- Seals the edge of a removable filter tray in a vacuum cleaner's dust chamber, so that no dust bypasses the filter.
- Datum: the tray's upper face, z = 0.
- Tray: ABS, 2 mm thick at its edge, 186.1 by 44.7 mm.
- Chamber wall at that height: 191.7 by 50.3 mm inside, corners rounded by 3.4 mm, leaning outward by 0.6° toward the top.
- The gap is thus 2.8 mm all round.
- The air above the tray is up to 4 kPa below that underneath.
- The customer lifts the tray straight up and pushes it back by hand, often weekly, and may rinse it.
- Fine dust. 100,000 a year.

A solid ring squeezed all round would make the tray hard to push in, so a thin lip does the sealing. TPE is injection moulded directly round the tray's edge. It bonds there and cannot be lost when the tray is rinsed.

A band, 1.2 mm wide and as high as the tray's edge, grips the tray. From its lower part a lip about 0.6 mm thick slants up and outward at 45°. A groove 1.2 mm deep behind it gives it room to bend. Free, the lip stands 0.35 mm beyond the chamber wall, so it stays pressed despite scatter in wall and tray. Pointing upward, it folds in easily as the tray goes down. Its tip ends in a 0.3 mm high land.

The price of that direction is that the higher pressure below works to lift the lip off the wall. Only its own spring holds it, so leakage at 4 kPa has to be tested.

The model, in FreeCAD:

```python
"""Tray seal. Round the filter tray. Heights count from the floor under the vacuum cleaner: the tray's upper face, z = 0 in the brief, is at z = 54 here"""

import FreeCAD as App
import Part
from FreeCAD import Vector
from math import radians, tan

DRAFT = 0.6
WALL = 2.0
TALL_WALL = 2.5  # at the root of walls that taper on both sides
PLAY = 0.2
BELLY_Z = 10
PAN_TOP = BELLY_Z + WALL
BAY_X = 116
BOX_X = BAY_X - 0.4
BOX_Y = (-44, -134.5)
BOX_Z = (PAN_TOP, 66)
BOX_FLOOR = BOX_Z[0] + WALL
DIVIDER_X = 78
DIVIDER_Y = -96
TRAY_Z = 52
SEAL_W, SEAL_BAND, SEAL_TIP, SEAL_SQUEEZE, SEAL_LAND = 2.8, 1.2, 0.55, 0.35, 0.3

BOX_WALL_X = BOX_X - PLAY
DUST = (TALL_WALL - BOX_WALL_X, DIVIDER_X, DIVIDER_Y, BOX_Y[0] - TALL_WALL)


def dust_block(more, bottom, height, bevel=0):
    """The dust room's plan, grown by more, as a block with round corners; bevel chamfers its lower rim at 45 degrees."""
    left, right, rear, front = DUST
    block = Part.makeBox(right - left + 2 * more, front - rear + 2 * more, height, Vector(left - more, rear - more, bottom))
    corners = [e for e in block.Edges if abs(e.CenterOfMass.z - bottom - height / 2) < 1e-4]
    block = block.makeFillet(max(3 + more, 0.5), corners)
    if bevel:
        rim = [e for e in block.Edges if abs(e.CenterOfMass.z - bottom) < 1e-4]
        block = block.makeChamfer(bevel, rim)
    return block


def flare(z):
    """How far the box's rooms have widened at that height."""
    return (z - BOX_FLOOR) * tan(radians(DRAFT))


top = TRAY_Z + WALL
height = WALL

wall, groove = flare(top), SEAL_W - SEAL_BAND + SEAL_SQUEEZE - SEAL_TIP - PLAY
crown = dust_block(wall + SEAL_SQUEEZE, top - WALL, WALL, WALL - SEAL_LAND)
# the groove's cutter keeps its slope past the top face
cutter = dust_block(wall + SEAL_SQUEEZE - SEAL_TIP + groove, top - groove, 3 * groove, 2 * groove)
band = dust_block(wall - SEAL_W + SEAL_BAND, top - height, height)
opening = dust_block(wall - SEAL_W, top - height, height)

result = crown.cut(cutter).fuse(band).removeSplitter().cut(opening).removeSplitter()
Part.show(result)
```
